A small aircraft's tail comes off in two halves for transport. This is the right half; it carries an elevator, its servo and a fin.

Datum: trailing edge at the root; distances run forward and outboard.

- Root: chord 216 mm, 19.5 thick. An 8 mm carbon tube, 152 forward, reaches 122 outboard. The body's tongue, 12 wide and 7 thick, 100 forward, enters by 16; its underside lies 2 below the chord. It has an M3 thread 10 outboard, reached from below; the screw has a 9 mm washer and a locking patch.
- A 13 x 6 mm plug sits 178 forward.
- Elevator: hinge from 41 forward at 20 outboard to 44.5 at 277; 1.2 mm wire; ±20°.
- Servo: 27 x 10 x 27 mm, arm at 163 outboard. Its lead's socket, 9.6 x 4.3 x 15, lies beside it; a screwed door, 47.5 x 57.5 and 0.8 thick, covers both.
- Fin's foot at 294 outboard: 10 to 150 forward, 17 thick, 4 mm pegs 132 and 70 forward.
- Air load 15 N at 140 outboard.
- 20 a year.

The half must go on quickly and always at the same angle. The tube takes the bending, 15 N × 140 mm = 2.1 N m, and the tongue fixes the angle in a pocket with 0.3 mm of play. One screw from below then holds both. It clamps a floor 2.5 mm thick, and its washer sits in a recess, which spreads the load on the plastic.

Sintered PA12 gives the pocket, servo seat and elevator cove in one hollow piece with a 0.72 mm skin. Ribs stand 46, 108, 180 and 238 mm outboard. The tube is bonded in bosses at the root and the first two ribs, with 1.1 mm of wall, so no full-length sleeve is needed.

The 10 mm servo lies flat between posts, behind an opening in the lower skin. A lug carries the elevator's middle bearing. At the outer end, a round hole locates the fin's front peg and a slot takes the rear one. Windows in the ribs pass leads and powder.

The part in FreeCAD (millimetres):

```python
"""Right tailplane. The origin is the trailing edge at the root; x runs aft, so places forward of it are negative, y outboard and z up."""

import math
import FreeCAD as App
import Part
from FreeCAD import Vector

SKIN = 0.7
WALL = 0.8  # the shroud's edge at the elevator's nose
BOND = 0.1  # glue line
TRAILING_EDGE = 0.9
HINGE_GAP, END_GAP = 0.5, 0.7


def pos(x, y, z):
    return App.Placement(Vector(x, y, z), App.Rotation())


def axes(origin, x_dir, z_dir):
    return App.Placement(origin, App.Rotation(x_dir, z_dir.cross(x_dir), z_dir, "ZXY"))


def put(place, shape):
    return shape.transformed(place.toMatrix())


def line(a, b):
    return Part.LineSegment(a, b).toShape()


def arc(a, b, c):
    return Part.Arc(a, b, c).toShape()


class Panel:
    """A straight-tapered panel of NACA four-digit section; root and tip are (leading edge, trailing edge, thickness)."""

    def __init__(self, span, root, tip):
        self.span, self.root, self.tip = span, root, tip

    def row(self, y):
        return [a + (b - a) * y / self.span for a, b in zip(self.root, self.tip)]

    def point(self, y, t):
        """Round the section: t runs from -1 at the trailing edge below, through 0 at the nose, to 1 above."""
        front, rear, thick = self.row(y)
        s = t * t
        half = 5 * thick * (0.2969 * abs(t) - 0.126 * s - 0.3516 * s**2 + 0.2843 * s**3 - 0.1036 * s**4) + TRAILING_EDGE / 2 * s
        return Vector(front + (rear - front) * s, y, math.copysign(half, t))

    def skin(self, x, y, side):
        front, rear, _ = self.row(y)
        return self.point(y, side * math.sqrt((x - front) / (rear - front))).z

    def mid(self, x, y):
        return Vector(x, y, 0)

    def solid_edge(self, y, wall):
        """How far ahead of the trailing edge the room inside ends."""
        front, rear, thick = self.row(y)
        return (2 * wall + 1.2 - TRAILING_EDGE) * (rear - front) / (2.3 * thick) if wall else 0

    def section(self, y, wall=0):
        front, rear, _ = self.row(y)
        last = math.sqrt(1 - self.solid_edge(y, wall) / (rear - front))
        points = []
        for k in range(-14, 15):
            t = last * k / 14
            along = (self.point(y, t + 1e-4) - self.point(y, t - 1e-4)).normalize()
            points.append(self.point(y, t) + Vector(along.z, 0, -along.x) * wall)
        return closed(points)

    def form(self, y0, y1, wall=0):
        return Part.makeLoft([self.section(y0, wall), self.section(y1, wall)], True, True)


class Surface:
    """A hinged surface with a round nose, between two (x, y) points of its hinge line."""

    def __init__(self, panel, inner, outer):
        self.panel, self.inner, self.outer = panel, inner, outer

    def hinge(self, y):
        a, b = self.panel.mid(*self.inner), self.panel.mid(*self.outer)
        return a + (b - a) * ((y - a.y) / (b.y - a.y))

    def radius(self, y):
        a, b = (self.panel.skin(*end, 1) for end in (self.inner, self.outer))
        return a + (b - a) * (y - self.inner[1]) / (self.outer[1] - self.inner[1])

    def frame(self, y):
        """On the hinge line, with y along it."""
        along = (self.hinge(y + 1) - self.hinge(y)).normalize()
        aft = along.cross(Vector(0, 0, 1)).normalize()
        return axes(self.hinge(y), aft, aft.cross(along))

    def cove(self, y, grow):
        centre, r = self.hinge(y), self.radius(y) + HINGE_GAP
        lip = math.sqrt(2 * r * (WALL + HINGE_GAP)) - 0.09 * r  # the shroud ends where it is one wall thick
        d = lip + grow
        top, low = (centre + Vector(-d, 0, side * math.sqrt((r + grow) ** 2 - d * d)) for side in (1, -1))
        corners = [top, Vector(top.x, y, 40), Vector(40, y, 40), Vector(40, y, -40), Vector(low.x, y, -40), low]
        return Part.Wire([arc(low, centre - Vector(r + grow, 0, 0), top), *(line(a, b) for a, b in zip(corners, corners[1:]))])

    def bay(self, grow=0):
        """What the fixed panel gives up to the surface."""
        return Part.makeLoft([self.cove(self.inner[1] - END_GAP - grow, grow), self.cove(self.outer[1] + END_GAP + grow, grow)], True, True)


TAIL_PANEL = Panel(294, (-216, 0, 19.5), (-150, -10, 17))
ELEVATOR = Surface(TAIL_PANEL, (-41, 20), (-44.5, 277))
SMALL_PILOT = 1.7
SLOT_PLAY = 1.6  # taken up by slots between large prints
PEG_D = 4
PLAY = 0.3
TAIL_CONNECTOR = (13, 6, 7)
TAIL_ROD = (-152, 8, -38)  # x, diameter, inner end
TAIL_ROD_LENGTH = 160
TAIL_PLUG, TAIL_LOCK = pos(-178, 0, 0), pos(-100, 10, -2)  # the lock is on the underside of the body's tongue, at its screw
TAIL_TONGUE, TAIL_FLOOR = (12, 7, 6), 2.5  # the tongue's width, thickness and reach past the screw; the floor that is clamped to it
WASHER_D = 9
TAIL_RIBS = (46, 108, 180, 238)
JOINER_PEGS = (-132, -70)
WIRE_HOLE = 1.5
BUSH_D, BUSH_LENGTH = 2.2, 3  # the bushes are bonded with a wire through them, which sets them in line
THIN = (27, 10, 27)  # servo case: length, thickness, height along the output
LUG = 1.6
SERVO_CONNECTOR = (9.6, 4.3, 15)
ARM_Y = 3.7
PUSHROD = 38
DOOR = 0.8


class Linkage:
    """A servo flat under a door, with arm, pushrod and horn below the skin; all axes lie along the hinge line."""

    def __init__(self, surface, y, servo, arm, horn):
        self.surface, self.y, self.servo, self.arm, self.horn = surface, y, servo, arm, horn

    @property
    def hinge(self):
        return self.surface.frame(self.y)

    def floor(self, x):
        """The lower skin ahead of the hinge line, in the hinge's frame."""
        at = (self.hinge * pos(x, 0, 0)).Base
        return self.surface.panel.skin(at.x, at.y, -1) - at.z

    @property
    def output(self):
        z = self.floor(-PUSHROD) + DOOR + 0.7 + self.servo[1] / 2
        return Vector(-math.sqrt(PUSHROD**2 - (z - self.arm + self.horn) ** 2), 0, z)

    @property
    def case(self):
        slope = math.degrees(math.atan((self.floor(-PUSHROD + 10) - self.floor(-PUSHROD - 30)) / 40))
        return self.hinge * App.Placement(self.output, App.Rotation(Vector(0, 1, 0), -slope)) * pos(0, -ARM_Y, 0)

    @property
    def plug(self):
        """The mouth of the servo's socket, in the door's opening beside the servo; its z points aft."""
        _, thick, height = self.servo
        return self.case * axes(Vector(-3, -height - 12.5, 3.5 - thick / 2), Vector(0, 1, 0), Vector(1, 0, 0))


LINKAGES = {"elevator": Linkage(ELEVATOR, 163, THIN, 13, 13.5)}
LUG_OFFSET = 14  # the middle hinge lies this far inboard of the horn
WIRES = {"elevator": (ELEVATOR, 1, 282)}  # surface, start, length


def closed(points):
    curve = Part.BSplineCurve()
    curve.interpolate(Points=points, Parameters=[float(k) for k in range(len(points))])
    return Part.Wire([curve.toShape(), line(points[-1], points[0])])


def block(x0, x1, y0, y1, z0, z1):
    return Part.makeBox(x1 - x0, y1 - y0, z1 - z0, Vector(x0, y0, z0))


OVER = App.Placement(Vector(), App.Rotation(Vector(1, 0, 0), 180))  # a screw that is driven upward
ALONG_Y = App.Placement(Vector(), App.Rotation(Vector(1, 0, 0), -90))


def pin(place, d, z0, z1):
    return put(place, Part.makeCylinder(d / 2, z1 - z0, Vector(0, 0, z0)))


def turned(place, profile):
    """A body of revolution about the place's z, through (radius, z) corners."""
    outline = Part.makePolygon([Vector(r, 0, z) for r, z in profile + profile[:1]])
    return put(place, Part.Face(outline).revolve(Vector(0, 0, 0), Vector(0, 0, 1), 360))


def socket(place, d, depth, lead=0.4):
    """A hole along the place's z, with a lead-in."""
    return turned(place, [(0, -1), (d / 2 + lead, -1), (d / 2 + lead, 0), (d / 2, lead), (d / 2, depth), (0, depth)])


def slot(place, d, z0, z1):
    """A hole that is drawn out both ways along the place's x."""
    a, r = SLOT_PLAY / 2, d / 2
    outline = Part.Wire([
        arc(Vector(a, -r, z0), Vector(a + r, 0, z0), Vector(a, r, z0)),
        line(Vector(a, r, z0), Vector(-a, r, z0)),
        arc(Vector(-a, r, z0), Vector(-a - r, 0, z0), Vector(-a, -r, z0)),
        line(Vector(-a, -r, z0), Vector(a, -r, z0)),
    ])
    return put(place, Part.Face(outline).extrude(Vector(0, 0, z1 - z0)))


def hole_and_slot(first, second):
    """For two pegs: the first locates, and the second only keeps the piece from turning."""
    return [socket(first, PEG_D + PLAY, 3), slot(second, PEG_D + PLAY, -1, 3)]


def rounded_block(x0, x1, y0, y1, z0, z1, radius):
    solid = block(x0, x1, y0, y1, z0, z1)
    return solid.makeFillet(radius, [e for e in solid.Edges if abs(e.tangentAt(e.FirstParameter).z) > 0.9])


def pocket(connector, z0, z1, play=BOND):
    a, b = (size / 2 + play for size in connector[:2])
    return block(-a, a, -b, b, z0, z1)


def rod_axis(rod):
    return pos(rod[0], 0, 0) * ALONG_Y


def rib_windows(panel, y, bays, margin=3):
    """Lightening holes through a rib, each between two shares of the chord."""
    front, rear, _ = panel.row(y)
    holes = []
    for a, b in bays:
        xs = [front + (rear - front) * share for share in (a, (a + b) / 2, b)]
        top, low = ([Vector(x, y - 3, panel.skin(x, y, side) - side * margin) for x in xs] for side in (1, -1))
        edges = [arc(*top), line(top[2], low[2]), arc(*low[::-1]), line(low[0], top[0])]
        hole = Part.Face(Part.Wire(edges)).extrude(Vector(0, 6, 0))
        corners = [e for e in hole.Edges if e.BoundBox.YLength > 5]
        holes.append(hole.makeFillet(0.3 * min(edge.Length for edge in edges), corners))
    return holes


def rib(panel, y, bays):
    return block(-400, 40, y - SKIN / 2, y + SKIN / 2, -40, 40).cut(rib_windows(panel, y, bays))


def servo_lugs(servo):
    length, thick, height = servo
    return [(thick / 2 - length - 3.5, -8), ((thick - length) / 2, -height - 3.5)]


def door_holes(servo):
    length, thick, height = servo
    return [(thick / 2 - length - 4, -height - 4), (thick / 2 + 4.5, -5)]


def door_edges(servo, grow=0):
    length, thick, height = servo
    return thick / 2 - length - 9.5 - grow, thick / 2 + 11 + grow, -height - 21 - grow, 9.5 + grow


def door_z(servo):
    return -servo[1] / 2 - 0.2


def servo_screws(link):
    """Two through the servo's lugs, two through its door."""
    lugs = [link.case * pos(x, y, -0.8) * OVER for x, y in servo_lugs(link.servo)]
    return lugs + [link.case * pos(x, y, door_z(link.servo) - DOOR) * OVER for x, y in door_holes(link.servo)]


def servo_posts(link):
    return [pin(place, 5.6, -40, -start) for place, start in zip(servo_screws(link), (1.6, 1.6, DOOR, DOOR))]


def servo_frame(link):
    """The door's seat, the posts, the webs that brace both lugs' posts each way and tie the skins, and a cradle for the socket."""
    x0, x1, y0, y1 = door_edges(link.servo, 1.2)
    (front, side), (middle, foot) = servo_lugs(link.servo)
    along = [block(a, b, y - 0.5, y + 0.5, -20, 40) for a, b, y in ((x0 - 6, PUSHROD, foot), (x0 - 7, front, side))]
    across = [block(x - 0.5, x + 0.5, a, b, -20, 40) for x, a, b in ((front, foot, y1 + 10), (middle, y0 - 1, foot))]
    webs = [web.cut([block(*door_edges(link.servo), -25, LUG / 2), block(front + 3, middle - 5, foot - 1, foot + 1, 9.5, 16.5)]) for web in along + across]  # the window is for leads in a thicker wing; the tailplane needs none here
    seat = block(x0, x1, y0, y1, -20, door_z(link.servo) + 1.2)
    return [*(put(link.case, solid) for solid in (seat, *webs)), *servo_posts(link), put(link.plug, block(-5.9, 5.9, 0, link.servo[1] / 2 - 1.5, -10, -3))]


def servo_bay(link):
    z = door_z(link.servo)
    opening = put(link.case, rounded_block(*door_edges(link.servo, -2.5), z - 1, z + 1.5, 2)).cut(servo_posts(link)[2:])
    return [
        put(link.case, rounded_block(*door_edges(link.servo, 0.2), -25, z, 4.2)),
        opening,
        put(link.plug, pocket(SERVO_CONNECTOR, -16, 1)),
        *(pin(place, SMALL_PILOT, -7.5, 0) for place in servo_screws(link)),
    ]


def hinge_bosses(surface):
    return [pin(surface.frame(y) * ALONG_Y, 5.5, *span) for y, span in ((surface.inner[1], (-8, -1)), (surface.outer[1], (1, 9.5)))]


def hinge_lug(link):
    r, half = link.surface.radius(link.y) + HINGE_GAP + 0.4, BUSH_LENGTH / 2
    place = link.surface.frame(link.y - LUG_OFFSET)
    lug = put(place, block(-r, 0, -half, half, -1.6, 1.6)).fuse(pin(place * ALONG_Y, 4.2, -half, half)).removeSplitter()
    return lug.cut(pin(place * ALONG_Y, BUSH_D + 2 * BOND, -2 * half, 2 * half))


def wire_place(name):
    surface, start, _ = WIRES[name]
    return surface.frame(start) * ALONG_Y


def wire_hole(name, before, after):
    return pin(wire_place(name), WIRE_HOLE, -before, WIRES[name][2] + after)


def span_peg(panel, x, y):
    return App.Placement(panel.mid(x, y), App.Rotation()) * ALONG_Y


def make_right_tailplane():
    """It slides on by its rod, and fits in one position only: the body's tongue enters its pocket, and is screwed from below."""
    link, (width, thick, reach) = LINKAGES["elevator"], TAIL_TONGUE
    half, root = width / 2 + PLAY, -TAIL_LOCK.Base.y - 1

    room = TAIL_PANEL.form(1, TAIL_PANEL.span - 1, SKIN + 0.02)
    room = room.cut(ELEVATOR.bay(SKIN + 0.02))
    room = room.cut([rib(TAIL_PANEL, y, [(0.05, 0.15 if y < 150 else 0.27), (0.35 if y < 150 else 0.3, 0.6)]) for y in TAIL_RIBS])
    room = room.cut([pin(rod_axis(TAIL_ROD), TAIL_ROD[1] + 2.4, y - 4, y + 4) for y in (3, *TAIL_RIBS) if y < TAIL_ROD[2] + TAIL_ROD_LENGTH])
    room = room.cut([*servo_frame(link), *hinge_bosses(ELEVATOR), put(TAIL_PLUG * ALONG_Y, pocket(TAIL_CONNECTOR, -1, 6, 1.5))])
    room = room.cut([put(TAIL_LOCK, block(-half - 1, half + 1, root, reach + 1.5, -TAIL_FLOOR, 15)), pin(TAIL_LOCK, WASHER_D + 2.6, -10, 0)])

    tail = TAIL_PANEL.form(0, TAIL_PANEL.span)
    tail = tail.cut(ELEVATOR.bay())
    tail = tail.cut(room)
    tail = tail.fuse(hinge_lug(link))
    tail = tail.cut([
        put(TAIL_LOCK, block(-half, half, root, reach + 0.5, 0, thick + PLAY)),
        pin(TAIL_LOCK, 3.6, -10, 1),
        pin(TAIL_LOCK, WASHER_D + 0.6, -10, -TAIL_FLOOR),
    ])
    tail = tail.cut([
        socket(rod_axis(TAIL_ROD), TAIL_ROD[1] + 2 * BOND, TAIL_ROD[2] + TAIL_ROD_LENGTH + 0.5),
        wire_hole("elevator", 3, 0.3),
        pin(wire_place("elevator"), 5, -3, 2),
    ])
    tail = tail.cut([
        put(TAIL_PLUG * ALONG_Y, pocket(TAIL_CONNECTOR, -3, 9)),
        *hole_and_slot(*(span_peg(TAIL_PANEL, x, TAIL_PANEL.span) * OVER for x in JOINER_PEGS)),
    ])
    tail = tail.cut(servo_bay(link))
    tail = tail.cut(rib_windows(TAIL_PANEL, TAIL_PANEL.span, [(0.2, 0.5)]) + rib_windows(TAIL_PANEL, 0, [(0.34, 0.48), (0.6, 0.7)]))
    return tail.removeSplitter()


result = make_right_tailplane()
Part.show(result)
```
